A gearmotor drives a toothed belt in the lift of a small transport robot, and something has to hold it under the lift's base plate while letting a mechanic tension the belt. That is this part; 500 a year.

Take the shaft's nominal axis as datum, with y toward the driven pulleys. The gearmotor stands upright in a cut-out of the base. It has a 60 mm square flange, level with the base's underside, a 50 mm spigot 3 high pointing down, and four M5 threads on a 70 circle. The base offers four M5 threads at x ±46, y ±24. The belt needs 4 mm of shaft movement either way along y. The top flange of the belt pulley is 10 below the base, and screw heads must fit in that gap too.

Peak torque is 13 N m, with a belt pull of about 0.5 kN along y. The screws are reached from below.

The gap sets the thickness: 10 mm between base and pulley, less 2.75 for an M5 button head. A 4.76 mm plate leaves about 2.5 mm of air. It is S235, laser-cut flat, tumbled so that hands meet no sharp edge, and zinc-plated.

The gearmotor centres in a 50.3 mm hole and hangs on four 5.5 mm holes on its 70 circle. The adjustment sits in the outer four screws: slots 13.5 long and 5.5 wide, parallel to y, which give just over 4 mm each way. Since they run only along y, the shaft can hardly wander sideways while the belt is being tightened.

At 13 N m the outer screws, 52 mm from the axis, see 13 / (4 × 0.052) = 63 N each. The belt's pull adds 125 N each, which clamping friction must hold because the slots don't stop it. Four M5 screws do that easily.

The outline is 110 × 76 with 6 mm corners, enough to keep 7 mm of steel beyond each slot's end.

The model, in CadQuery:

```python
"""Motor plate. Its slots set the belt's tension."""

import math
import cadquery as cq

T48 = 4.76
CLEAR = {3: 3.4, 4: 4.5, 5: 5.5, 6: 6.6, 8: 9}  # clearance holes, ISO 273
SERVO_SPIGOT = 50
SERVO_PCD = 70
MOTOR_PLATE_SCREWS = [(s * 46, e * 24) for s in (1, -1) for e in (1, -1)]


def square(pitch_u, pitch_v=None):
    """Four places about a middle."""
    return [(u * pitch_u / 2, v * (pitch_v or pitch_u) / 2) for u, v in ((1, 1), (-1, 1), (-1, -1), (1, -1))]


def on_circle(pcd):
    return square(pcd / math.sqrt(2))


plate = (
    cq.Workplane("XY")
    .box(110, 76, T48, centered=(True, True, False))
    .edges("|Z")
    .fillet(6)
    .faces(">Z")
    .workplane(origin=(0, 0, 0))
    .hole(SERVO_SPIGOT + 0.3)
    .pushPoints(on_circle(SERVO_PCD))
    .hole(CLEAR[5])
    .pushPoints(MOTOR_PLATE_SCREWS)
    .slot2D(CLEAR[5] + 8, CLEAR[5], 90)
    .cutThruAll()
)

result = plate
```
